- Upper half of the housing for a toy car's axle, with two motors and gear trains. It is in full view.
- Datum: the axle's middle; y along the axle, +x toward the body, seam at z = 0.
- At the +y end: motor on edge, 20.1 high x 15.1 x 25, axis x = 10.8, centred in y; lay pin, 2 mm, at x = -10.8, y 17.6 to 32.6; wheel shaft on the axle, journals 7.95 mm at y = 30 and 7.6 mm beyond 44; lamp, 5 mm, at x = -11.5, y = 43. The -y end is the same, turned half round, but its lamp is also at x = -11.5.
- Axle rod: 2 mm x 86, on the axle, centred; gears turn on it, and its ends lie inside the wheel shafts.
- Wheel hubs end at y = ±53; wheels have radius 37.5.
- Neck: 11.4 mm at x 27 to 32, flange behind it with side wings 7 mm high.
- Screws from below: (-18, ±36), (16, ±37), (22, ±13).
- Loads: about 100 N up at a wheel journal; 3.4 N m neck roll.
- 400,000 a year.

Every shaft lies in the seam, so this half only has to close down over parts already laid in. Half-round saddles in ribs hold motors, pins and journals, and all of them draw straight from the mould. ABS gives the visible surface and takes tapping screws.

The wall is 1.8 mm. A solid hood would make it up to 3.4 mm thick and leave sink marks in full view, so the hood is hollowed from inside to a 1.8 mm wall. The end wall round the neck is still up to 3.8 mm thick at the seam, because its inner face stands at x = 27 to hold the flange, and it can sink too. Before the mould is made, it must be cored to 1.8 mm wherever the flange does not bear on it. The ribs of saddles, ties and lamps are 0.8 mm at the tip, which gives 1.2 mm at the root, two thirds of the wall; with 1.2 mm at the tip they would grow to as much as 1.6 mm at the root, and sink too. The two ribs over the neck's wings are thicker, 1.6 mm at the tip and 1.9 mm at the root. They can't be thinned: the roll presses each with 220 N (3.4 N m over 15.4 mm) on a length of 3.5 mm, which is 39 MPa and would be 79 MPa at half the width, more than ABS bears. So the raised plate has a groove above each, 2 mm wide and 0.5 mm deep, to hide the sink. At each end a 13 mm boss carries the saddle outward to y = 52.7. That lengthens the outer bearing, and its face meets the wheel hub after 0.3 mm, so an inward knock on the wheel does not pinch the gears. Two ribs tie the inner saddle to the end wall.

Ribs bear on the neck's wings from above. They take the roll close to the (22, ±13) screws, so the round collar is not wedged open.

Six bosses end in 0.8 mm spigots that locate the lower half. The raised plate, hood and vents outside are styling.

The part in build123d (millimetres):

```python
"""Pod top."""

import functools
import math
from build123d import *

HALF_TRACK = 62.5
WALL = 1.8
DRAFT = 1
RIB = 0.8  # at its tip; the draft brings it to two thirds of the wall at its root
RIB_DRAFT = 0.6
CORNER_R, ROOT_R = 0.8, 0.5  # inside corners between walls, and at the roots of ribs and bosses; the hood's hollow and the cradles' roots in it are still sharp
PILOT_D = 1.7
CLEAR_D = 2.5
HEAD_ROOM_D = 4.8
BOSS_D = 4.6
PIN_SEAT_D = 2.1
PIN_END_PLAY = 0.3  # at each end of a pin, which is cut to within 0.2
LEAD_IN = 0.3
DRUM_ROWS = [(0, 27.5, 27, 21.5), (28, 27, 26.5, 20.3), (46, 23, 23, 17.5)]
BAND_ROWS = [(0, 30.6, 28.4, 23.6), (15, 30.2, 28.4, 23.2), (31, 28.2, 27.4, 21.2)]
HOOD_ROWS = [(0, 32.2, 27, 25), (6, 31.8, 27, 24.7), (13, 30.8, 26, 23.8)]
BAND_PLAN = [(-34, 28), (-13, 27), (-5, 28), (-1, 21), (12, 20), (30, 22)]  # half of its outline from above
HOOD_PLAN = [(-34, 4.5), (-24, 9.5), (-10, 8), (4, 10.5), (12, 10)]
VENT = [(5, 12.3), (4, 17), (-18, 14.3), (-10, 10.6)]  # the frame of each dummy vent
GILL, GILL_DEPTH = [(-15.5, 10.9), (-19, 13), (-27.5, 10.6)], 0.6  # the narrow recess ahead of it
CREST_BLEND = 1.8
END_RING_Y, END_RING_W, END_RING_H = 41.5, 0.8, 0.4  # a thin bead round each end of the drum
CREST_NOSE_X, CREST_W, CREST_TOP = 5, 23, [(3, 25.6), (17, 24), (26, 18.5), (30.5, 7)]  # the raised plate behind the hood, and its profile
FACETS = (90, 112, 135, 158)  # angles of the creases on the drum's front
COLLAR_D, COLLAR_X = 16, 32.2
SPIGOT = 0.8
HUB_H = (-9.5, 6)
MOTOR_D = 20.1
MOTOR_FLATS = 15.1
MOTOR_L = 25
MOTOR_BOSS_D = 6.1
PINION_TEETH = 10
DRIVE_MODULE, DRIVE_TEETH = 0.6, 26
PINION_Y = 15.2
OUTPUT_Y = 25
BULKHEAD_Y, LAY_WALL_Y, OUTER_WALL_Y, LAY_PIN_Y = 12.7, 17.9, 30.1, 17.6
TIE_X = 4.6  # two ribs tie the inner saddle to the pod's end, and take a pull on the wheel
THRUST_D, THRUST_PLAY = 13, 0.3  # the boss on the pod's end, against which the wheel's hub takes a push
JOURNAL_D = (7.95, 7.6)  # output shaft in the inner and the outer saddle
LAY_PIN_L = 15
POD_SCREWS = [(x, s * y) for x, y in ((-18, 36), (16, 37), (22, 13)) for s in (-1, 1)]
POD_FLOOR = 3
LAMP_X, LAMP_Y = -11.5, 42.9
NECK_SEAT_D = 11.4
NECK_FLANGE_D = 13.2
NECK_WALL_X = 27
NECK_END_X = 22.5  # the flange's inner face, from the axle
WING_H = 7
WING_SEAT_Y = (6.9, 8.5)  # the ribs of both pod halves, between which each wing lies
GROOVE_W, GROOVE_DEPTH, GROOVE_FOOT = 2, 0.5, 8  # a groove in the raised plate hides the sink over each of these ribs, down to this height


def sin(a):
    return math.sin(math.radians(a))


def cos(a):
    return math.cos(math.radians(a))


def tan(a):
    return math.tan(math.radians(a))


DRIVE_CENTRES = DRIVE_MODULE * (PINION_TEETH + DRIVE_TEETH) / 2


def flat(points, plane=Plane.XY):
    """A face through corners given in a plane."""
    return Face(Wire.make_polygon([plane.from_local_coords(p) for p in points]))


def both_sides(half):
    """A closed outline from its half at +y."""
    return [*half, *((x, -y) for x, y in reversed(half) if y)]


def prism(points, z0, z1, draft=0.0):
    """An outline at z0, drawn to z1; it narrows by the draft on the way."""
    turn = math.copysign(1, sum(a[0] * b[1] - a[1] * b[0] for a, b in zip(points, points[1:] + points[:1])))
    far, step = [], abs(z1 - z0) * tan(draft) * turn
    for a, b, c in zip(points[-1:] + points, points, points[1:] + points[:1]):
        u, v = (Vector(b) - Vector(a)).normalized(), (Vector(c) - Vector(b)).normalized()
        far.append((Vector(b) + Vector(-u.Y - v.Y, u.X + v.X) * (step / (1 + u.dot(v))) + Vector(0, 0, z1)))
    near = [Vector(x, y, z0) for x, y in points]
    sides = [[near[k - 1], near[k], far[k], far[k - 1]] for k in range(len(points))]
    return hull_of([near, far, *sides])


def hull_of(facets):
    """The solid that flat facets enclose."""
    solid = Solid(Shell([Face(Wire.make_polygon(corners)) for corners in facets]))
    return solid.fix()


def block(x0, x1, y0, y1, z0, z1, draft=0.0):
    return prism([(x0, y0), (x1, y0), (x1, y1), (x0, y1)], z0, z1, draft)


def rib(x0, x1, y0, y1, tip, root):
    """A drafted rib, with these sizes at its tip."""
    return block(x0, x1, y0, y1, tip, root, -RIB_DRAFT)


def post(x, y, d, z0, z1, draft=0.0):
    """A round boss or core pin of diameter d at z0, which widens by the draft toward z1."""
    plane = Plane((x, y, z0), z_dir=(0, 0, z1 - z0))
    return Solid.make_cone(d / 2, d / 2 + abs(z1 - z0) * tan(draft), abs(z1 - z0), plane) if draft else Solid.make_cylinder(d / 2, abs(z1 - z0), plane)


def rod(d, a, b):
    """A cylinder from one point to another."""
    return Solid.make_cylinder(d / 2, (Vector(b) - Vector(a)).length, Plane(a, z_dir=Vector(b) - Vector(a)))


def turned(profile, x=0.0, y=0.0):
    """A profile of (radius, z), revolved about an upright axis."""
    return Solid.revolve(flat(profile, Plane.XZ), 360, Axis.Z).translate((x, y, 0))


def along_x(profile):
    """A profile of (radius, x), revolved about the x axis."""
    return Solid.revolve(flat([(x, -r) for r, x in profile]), 360, Axis.X)


def bore(x, y, d, mouth, floor, draft=0.0):
    """A cored hole of diameter d at its floor, with a lead-in at its mouth."""
    step, r = math.copysign(LEAD_IN, floor - mouth), d / 2 + (abs(floor - mouth) - LEAD_IN) * tan(draft)
    return turned([(0, mouth), (r + LEAD_IN, mouth), (r, mouth + step), (d / 2, floor), (0, floor)], x, y)


def pilot(x, y, mouth, floor, d=PILOT_D):
    """The drafted hole for a tapping screw; it has diameter d where the thread grips."""
    return bore(x, y, d - 2 * (abs(floor - mouth) - 2 * d) * tan(RIB_DRAFT), mouth, floor, RIB_DRAFT)


def screw_well(x, y, d, floor, mouth):
    """From a seam outward: the recess for the other half's boss, the screw's hole, and the well for its head."""
    s, r = math.copysign(1, floor), (BOSS_D - 0.05) / 2
    return turned([(0, 0), (r + LEAD_IN, 0), (r, s * LEAD_IN), (r, s * SPIGOT), (CLEAR_D / 2, s * SPIGOT), (CLEAR_D / 2, floor), (d / 2, floor), (d / 2 + abs(mouth - floor) * tan(RIB_DRAFT), mouth), (0, mouth)], x, y)


def off_seam(edges):
    """Those that don't lie in z = 0, in a fixed order."""
    return ShapeList(edge for edge in edges if abs(edge.center().Z) > 0.1).sort_by(lambda edge: tuple(round(v, 2) for v in edge.center()))


def creases(shape, hollow):
    """A shape's sharp edges off the seam: its inside corners, or else those that stand out."""
    normals = {}
    for face in shape.faces():
        for edge in face.edges():
            normals.setdefault(edge, []).append(face.normal_at(edge @ 0.5))
    return off_seam(edge for edge, n in normals.items() if n[0].get_angle(n[-1]) > 45 and shape.is_inside(edge @ 0.5 + (n[0] - n[-1]) * 0.05) == hollow)


def soften(edges):
    """Rounds roots by ROOT_R, or by less where the kernel can't; if no radius works, they stay sharp."""
    for share in (1, 0.8, 0.6, 0.4):
        try:
            fillet(edges, ROOT_R * share)
            return
        except Exception:  # the kernel gives up in more ways than one, and leaves the part as it was
            continue


def stand_in(room, *features):
    """Takes ribs and bosses that stand apart out of the room inside a shell, and rounds the roots of each."""
    for feature in features:
        add(feature, mode=Mode.SUBTRACT)
        soften(off_seam(room.edges(Select.NEW)))


def other_end(shape):
    return shape.rotate(Axis.Z, 180)


def other_side(shape):
    return shape.mirror(Plane.XZ)


def pod_loft(rows, inset, facets=()):
    """Half ovals along y, mirrored about the middle; with facets, the front quarter is flats."""
    sections = []
    for y, ahead, behind, high in [(-y, *r) for y, *r in rows[:0:-1]] + rows:
        ahead, behind, high = ahead - inset, behind - inset, high - inset
        at = lambda a: Vector((behind if a < 90 else ahead) * cos(a), y, high * sin(a))
        quarter = lambda a, long: Edge.make_bezier(at(a), at(a) + Vector(0, 0, high), at(90), weights=[1, math.sqrt(0.5), 1])
        corners = [at(a) for a in (*facets, 180)]
        front = [Edge.make_line(a, b) for a, b in zip(corners, corners[1:])] if facets else [quarter(180, ahead)]
        sections.append(Wire([quarter(0, behind), *front, Edge.make_line(at(180), at(0))]))
    return Solid.make_loft(sections, ruled=True)


def crest(inset=0.0):
    half = CREST_W / 2 - inset
    with BuildPart() as plate:
        with BuildSketch():
            with Locations((CREST_NOSE_X + CREST_W / 2 - 2, 0)):
                Circle(half + 2)
            with Locations((CREST_NOSE_X + CREST_W / 2 - 2, 0)):
                Rectangle(CREST_W, 2 * half + 4, align=(Align.MIN, Align.CENTER))
        extrude(amount=30, taper=5)
        side = [(x - inset * (k > 1), z - inset * (k < 3)) for k, (x, z) in enumerate(CREST_TOP)]
        end = side[-1][0] + 0.3
        add(Solid.extrude(Face(Wire([Edge.make_spline([(x, -20, z) for x, z in side]), *Wire.make_polygon([(x, -20, z) for x, z in (side[-1], (end, 0), (0, 0), (0, side[0][1]), side[0])], close=False).edges()])), (0, 40, 0)), mode=Mode.INTERSECT)
        if not inset:
            top = max(plate.faces().filter_by(GeomType.EXTRUSION), key=lambda face: face.area)
            fillet(top.edges().sort_by(Axis.Z)[1:], CREST_BLEND)
    return plate.part


@functools.cache
def pod_skin(upper, inset=0.0):
    """Drum, band and hood; on the upper half also crest and vents."""
    end = DRUM_ROWS[-1][0] - inset - 0.01
    with BuildPart() as pod:
        add(pod_loft(DRUM_ROWS, inset, FACETS))
        add(block(-40, 40, -end, end, 0, 30, 1.5), mode=Mode.INTERSECT)
        add(pod_loft(BAND_ROWS, inset) & prism(both_sides([(x, y - 1.2 * inset) for x, y in BAND_PLAN]), 0, 30, 3))
        if upper:
            add(crest(inset))
        if not inset:
            face = HALF_TRACK + HUB_H[0] - THRUST_PLAY
            boss = along_x([(0, end - 1), (THRUST_D / 2, end - 1), (THRUST_D / 2 - 0.2, face - 0.1), (0, face + 0.1)]).rotate(Axis.Z, 90) & block(-10, 10, 0, face + 1, 0, 10)
            bead = pod_loft(DRUM_ROWS, -END_RING_H, FACETS) & block(-40, 40, END_RING_Y - END_RING_W / 2, END_RING_Y + END_RING_W / 2, 30, 0, -RIB_DRAFT)
            add([boss, other_side(boss), bead, other_side(bead)])
            add(pod_loft(HOOD_ROWS, 0) & prism(both_sides(HOOD_PLAN), 0, 30, 2))
            add(along_x([(0, NECK_WALL_X - 3), (COLLAR_D / 2, NECK_WALL_X - 3), (COLLAR_D / 2, COLLAR_X - 0.8), (COLLAR_D / 2 - 0.6, COLLAR_X - 0.1), (0, COLLAR_X + 0.1)]) & block(0, 40, -10, 10, 0, 10))
        if upper and not inset:
            frame = pod_loft(BAND_ROWS, -0.9) & prism(VENT, 15, 26, 2)
            middle = sum((Vector(p) for p in VENT), Vector()) / len(VENT)
            slot = prism([tuple(middle + (Vector(p) - middle) * 0.62)[:2] for p in VENT], 26, 15, 2) - pod_loft(BAND_ROWS, 0.4)
            add([frame, other_side(frame)])
            gill = prism(GILL, 4, 26, -1) - pod_loft(BAND_ROWS, GILL_DEPTH)
            add([slot, other_side(slot), gill, other_side(gill)], mode=Mode.SUBTRACT)
    return pod.part


def pod_height(x, y):
    """About how high the drum's inside stands over the seam."""
    (y0, *a), (y1, *b) = DRUM_ROWS[:2] if abs(y) < DRUM_ROWS[1][0] else DRUM_ROWS[1:]
    ahead, behind, high = (u + (v - u) * (abs(y) - y0) / (y1 - y0) - WALL for u, v in zip(a, b))
    return high * math.sqrt(1 - (x / (behind if x > 0 else ahead)) ** 2)


def motor_outline(play=0.0):
    return Face(Wire.make_circle(MOTOR_D / 2 + play)) & Face.make_rect(MOTOR_D + 2, MOTOR_FLATS + 2 * play)


def seam_cuts():
    """Saddles in the outer wall for the shafts, the lamps and the neck."""
    end, reach = DRUM_ROWS[-1][0], 25
    neck = rod(NECK_SEAT_D + 0.1, (NECK_WALL_X - 1, 0, 0), (NECK_WALL_X + reach, 0, 0))
    one = [rod(JOURNAL_D[1] + 0.25, (0, end - 4, 0), (0, end + reach, 0)), rod(5.1, (LAMP_X, end - 4, 0), (LAMP_X, end + reach, 0))]
    return [neck, *one, *map(other_side, one)]


upper = True

c, top = DRIVE_CENTRES, 30
walls = [rib(-2.2, c + 4.8, BULKHEAD_Y, BULKHEAD_Y + RIB, 0, top), rib(-c - 2.8, -c + 2, LAY_WALL_Y, LAY_WALL_Y + RIB, 0, top), rib(-c - 2.6, TIE_X + RIB + 1.6, OUTER_WALL_Y, OUTER_WALL_Y + RIB, 0, top)]
ties = [rib(s * TIE_X - RIB * (s < 0), s * TIE_X + RIB * (s > 0), OUTER_WALL_Y + RIB / 2, 50, 0, top) for s in (-1, 1)]
pin = (LAY_PIN_Y - PIN_END_PLAY, LAY_PIN_Y + LAY_PIN_L + PIN_END_PLAY)
cradle, stops = rib(4, c + 9.2, 4.2, 4.2 + RIB, 3, top), []
if not upper:  # with a stop at each end of the lay pin
    walls += [rib(-c - 9.2, -4, 4.2, 4.2 + RIB, 3, top), rib(-c - 9.2, -c - 5.6, BULKHEAD_Y - 0.1, BULKHEAD_Y + RIB, 0, top)]
    stops = [rib(-c - RIB / 2, -c + RIB / 2, pin[0] - 0.8, LAY_WALL_Y + RIB / 2, 0, top), rib(-c - RIB / 2, -c + RIB / 2, OUTER_WALL_Y + RIB / 2, pin[1] + RIB, 0, top)]
can = Solid.extrude(Plane((c, -MOTOR_L / 2, 0), x_dir=(0, 0, 1), z_dir=(0, 1, 0)) * motor_outline(0.05).faces()[0], (0, MOTOR_L, 0))
saddles = [can, rod(MOTOR_BOSS_D + 0.1, (c, 0, 0), (c, PINION_Y, 0)), rod(PIN_SEAT_D, (0, 0, 0), (0, PINION_Y, 0)), rod(PIN_SEAT_D, (-c, pin[0], 0), (-c, pin[1], 0)), rod(JOURNAL_D[0] + 0.25, (0, OUTPUT_Y, 0), (0, OUTER_WALL_Y + 2 * RIB, 0))]
lamp = rib(LAMP_X - 3, LAMP_X + 3, LAMP_Y - 0.2 - RIB, LAMP_Y - 0.2, 1.2, top)  # behind the lamp's flange, clear of its leads
wing_seat = rib(NECK_END_X + 0.2, COLLAR_X, *WING_SEAT_Y, WING_H / 2 - 0.04, top)
middle, shift = sum(WING_SEAT_Y) / 2, GROOVE_DEPTH / math.sqrt(2)
groove = rib(NECK_END_X + 0.2, COLLAR_X, middle - GROOVE_W / 2, middle + GROOVE_W / 2, GROOVE_FOOT, top) - crest().solid().translate((-shift, 0, -shift))
around = rib(4, c + 9.2, 4.2, 4.2 + RIB, 0, top)  # a hair wider than the cradle, which runs on up into the hood
hood = pod_loft(HOOD_ROWS, WALL) & prism(both_sides([(x, y - 1.4) for x, y in HOOD_PLAN]), 0, 30, 2)  # the hollow under the hood
hood = hood - around - other_end(around)
bosses = [post(x, y, BOSS_D - 0.2 if upper else HEAD_ROOM_D + 2.3, 0, top, RIB_DRAFT) for x, y in POD_SCREWS]
with BuildPart() as room:
    add(pod_skin(upper, WALL))
    add(block(-40, NECK_WALL_X, -50, 50, 0, top, DRAFT), mode=Mode.INTERSECT)
    fillet(creases(room.part, False).filter_by(lambda edge: abs(edge.center().Y) > LAMP_Y), CORNER_R)  # the end walls
    add([cradle, other_end(cradle)], mode=Mode.SUBTRACT)
    soften(creases(room.part, False).filter_by(lambda edge: abs(edge.center().Y) < CREST_W / 2 + 2))  # the cradles and the crest
    free = bosses[:4] if upper else bosses[2:4]  # the others run into the wall or the band's step
    stand_in(room, *walls, *map(other_end, walls), *free)
    stand_in(room, *ties, *map(other_end, ties))
    add([*stops, *map(other_end, stops), *(boss for boss in bosses if boss not in free), lamp, other_side(lamp), wing_seat, other_side(wing_seat)], mode=Mode.SUBTRACT)
    add(along_x([(0, NECK_WALL_X - 4), (NECK_FLANGE_D / 2 + 0.2, NECK_WALL_X - 4), (NECK_FLANGE_D / 2 + 0.2, NECK_WALL_X - 0.15), (0, NECK_WALL_X + 0.05)]))
    add(hood)
with BuildPart() as half:
    add(pod_skin(upper))
    add(room.part, mode=Mode.SUBTRACT)
    if upper:  # the bosses' ends enter the lower half and locate it
        add([post(x, y, BOSS_D - 0.2, -SPIGOT, 0) for x, y in POD_SCREWS])
        add([pilot(x, y, -SPIGOT, pod_height(x, y) - 1.5) for x, y in POD_SCREWS], mode=Mode.SUBTRACT)
    else:
        add([screw_well(x, y, HEAD_ROOM_D, POD_FLOOR, top) for x, y in POD_SCREWS], mode=Mode.SUBTRACT)
    add([*saddles, *map(other_end, saddles), *seam_cuts(), groove, other_side(groove)], mode=Mode.SUBTRACT)

result = half.part
```
